This is the carrying floor of an indoor robot of 77 kg loaded; 150 are needed a year. Sizes are in mm from the floor under the drive axle's middle, x sideways, y rearward. Wheels 170 x 50 at x ±180 and rockers 40 wide at x ±130 (y -199 to 64, widened to x ±174 ahead of y -120, underside z 72, arched to z 88 from y -165 to -90) must move freely. Front casters hang from the rockers at (±156, -182), and axle clamps at (±130, 0) are undone from below. It takes pivot posts with two M6 each at (±96.5, -72 ±13), 250 N a side; M6 buffers at (±124, 48); M10 rear casters at (±160, 182), seat z 72, 130 N each, trailing 20; and M6 supports at (±186, ±128). Boards of 150 x 90 and 110 x 70, a 126 x 72 driver ahead and a 194 x 90 battery behind stand on it. The bumper is screwed on from below, with its top at z 72; above that a skirt of 432 x 494 inside, with corners of radius 92, surrounds the part.

The casters want a seat at z 72, while boards and pivots gain room by sitting lower. One 3 mm sheet of S235 with four bends gives both: a well 200 wide inside with its underside at z 30, between two wings at z 72. There are no welds to distort the seats, and zinc plating protects it.

The rear wing is the part to check. Two casters at 130 N, with contact 99 behind the well's wall, make 25.7 N m. Across the 280 x 3 section that is 61 MPa, before the supports help.

The sides are cut back to x ±140 over y ±114 for the wheels. Windows of 72 x 52 in the front wing let the rockers reach their casters, and notches of 36 x 60 in the well's edges open the way to the axle clamps. The pivot screws get 6.4 holes rather than 6.6, because they keep the wheels parallel. The outline of 426 x 488 has round corners to follow the skirt, 3 clear of it all round.

The part in CadQuery (millimetres):

```python
"""Chassis. A well for the boards and the wheel units, between two raised wings."""

import cadquery as cq

CLEARANCE = {2.5: 2.9, 3: 3.4, 4: 4.5, 5: 5.5, 6: 6.6, 8: 9, 10: 11}  # ISO 273, medium
CLINCH_HOLE = {3: 4.2, 4: 5.4}
PLATE = 3
WING_Z = 72
WELL_Z, WELL_X, WELL_Y = 30, 140, 100
WING_X, WING_Y, WING_R, WING_START = 213, 244, 89, 114
WING_TOP = WING_Z + PLATE
CASTER_X = 160
CASTER_Y = 182
CARRIER_X = 130
CARRIER_W = 40
NOSE_X = 174
CARRIER_WINDOW = (72, 52)
ROCK_Y = -72
BUSH_FLANGE = 1
PIVOT_POST, PIVOT_SCREW_Y, PIVOT_SCREW_HOLE = (25, 40), 13, 6.4  # ISO 273, fine: the screws keep the wheels parallel
BUFFER_AT = (124, 48)
WELL_NOTCH = (36, 60)  # under each cap: a wheel is changed from below
STANDOFF_X = 186
STANDOFF_Y = 128
BATTERY_Y = 151
STRAP_SCREWS = (114, 18)
END_SCREWS = [(-28, -206), (28, -206)]
EDGE_RELAY_AT = (-80, 48)
EDGE_RELAY_HOLES = [(40, 0), (-40, 0)]
BUMPER_SCREWS, LIGHT_SCREWS = [(55, -227), (-55, -227), (206, -140), (-206, -140)], [(139, -225), (-139, -225)]
DRIVER_Y = -148
DRIVER_HOLES = (70, 26)
POWER_HOLES = [(x, y) for x in (-70, 0, 70) for y in (-40, 40)]
POWER_AT = (0, -44)
CONTROL_HOLES = [(x, y) for x in (-50, 50) for y in (-30, 30)]
CONTROL_AT = (0, 45)
FLOOR_LIGHT_HOLE = (74, -205)
EDGE_LEAD_HOLE = (-74, -205)


def corners(x, y):
    return [(x, y), (-x, y), (-x, -y), (x, -y)]


def both_ends(points):
    return points + [(-x, -y) for x, y in points]


def around(centre, points):
    return [(centre[0] + x, centre[1] + y) for x, y in points]


def both_sides(*points):
    return [(side * x, y) for side in (1, -1) for x, y in points]


def rounded(points, x, y, r):
    """Upright blocks with rounded corners, taller than the chassis."""
    return cq.Workplane("XY").pushPoints(points).rect(x, y).extrude(WING_TOP + 1).edges("|Z").fillet(r)


STANDOFFS = corners(STANDOFF_X, STANDOFF_Y)
PIVOT_X = CARRIER_X - CARRIER_W / 2 - BUSH_FLANGE  # the posts' outer faces
LEAD_HOLES = both_ends([EDGE_LEAD_HOLE]) + [FLOOR_LIGHT_HOLE]

PIVOT_SCREWS = both_sides(*around((PIVOT_X - PIVOT_POST[0] / 2, ROCK_Y), both_ends([(0, PIVOT_SCREW_Y)])))
STRAP_BOLTS, DRIVER_BOLTS = around((0, BATTERY_Y), corners(*STRAP_SCREWS)), around((0, DRIVER_Y), corners(*DRIVER_HOLES))
EDGE_RELAY_BOLTS = around(EDGE_RELAY_AT, [(y, x) for x, y in EDGE_RELAY_HOLES])
CHASSIS_NUTS = STRAP_BOLTS + both_ends(END_SCREWS) + DRIVER_BOLTS + both_ends(BUMPER_SCREWS) + EDGE_RELAY_BOLTS
WELL_STANDOFFS = around(POWER_AT, POWER_HOLES) + around(CONTROL_AT, CONTROL_HOLES)

half = [(WELL_Y + PLATE, WELL_Z), (WELL_Y + PLATE, WING_Z), (WING_Y + 1, WING_Z)]
upper = [(WING_Y + 1, WING_TOP), (WELL_Y, WING_TOP), (WELL_Y, WELL_Z + PLATE)]
right = half + upper

# the folded sheet, bent at an inside radius of its thickness
sheet = (
    cq.Workplane("YZ")
    .polyline(right + [(-y, z) for y, z in right[::-1]])
    .close()
    .extrude(WING_X + 1, both=True)
)
sheet = (
    sheet.edges("|X")
    .filter(lambda e: abs(e.Center().y) < WING_Y and WELL_Z + 1 < e.Center().z < WING_TOP - 1)
    .fillet(PLATE)
)
sheet = (
    sheet.faces(">Z or <Z")
    .edges("|X")
    .filter(lambda e: abs(e.Center().y) < WING_Y)
    .fillet(2 * PLATE)
)

chassis = (
    sheet.intersect(rounded([(0, 0)], 2 * WING_X, 2 * WING_Y, WING_R))
    .cut(rounded(both_sides((WELL_X + 50, 0)), 100, 2 * WING_START, 4))
    .cut(rounded(both_sides((WELL_X, 0)), 2 * WELL_NOTCH[0], WELL_NOTCH[1], 4))
    .cut(rounded(both_sides(((CARRIER_X - CARRIER_W / 2 + NOSE_X) / 2, -CASTER_Y)), *CARRIER_WINDOW, 4))
)

result = (
    chassis.copyWorkplane(cq.Workplane("XY", origin=(0, 0, WING_TOP + 1)))
    .pushPoints(PIVOT_SCREWS)
    .hole(PIVOT_SCREW_HOLE)
    .pushPoints(both_sides(BUFFER_AT) + STANDOFFS)
    .hole(CLEARANCE[6])
    .pushPoints(both_sides((CASTER_X, CASTER_Y)))
    .hole(CLEARANCE[10])
    .pushPoints(WELL_STANDOFFS)
    .hole(CLINCH_HOLE[3])
    .pushPoints(CHASSIS_NUTS)
    .hole(CLINCH_HOLE[4])
    .pushPoints(both_ends(LIGHT_SCREWS))
    .hole(3)
    .pushPoints(LEAD_HOLES)
    .hole(8)
)
```
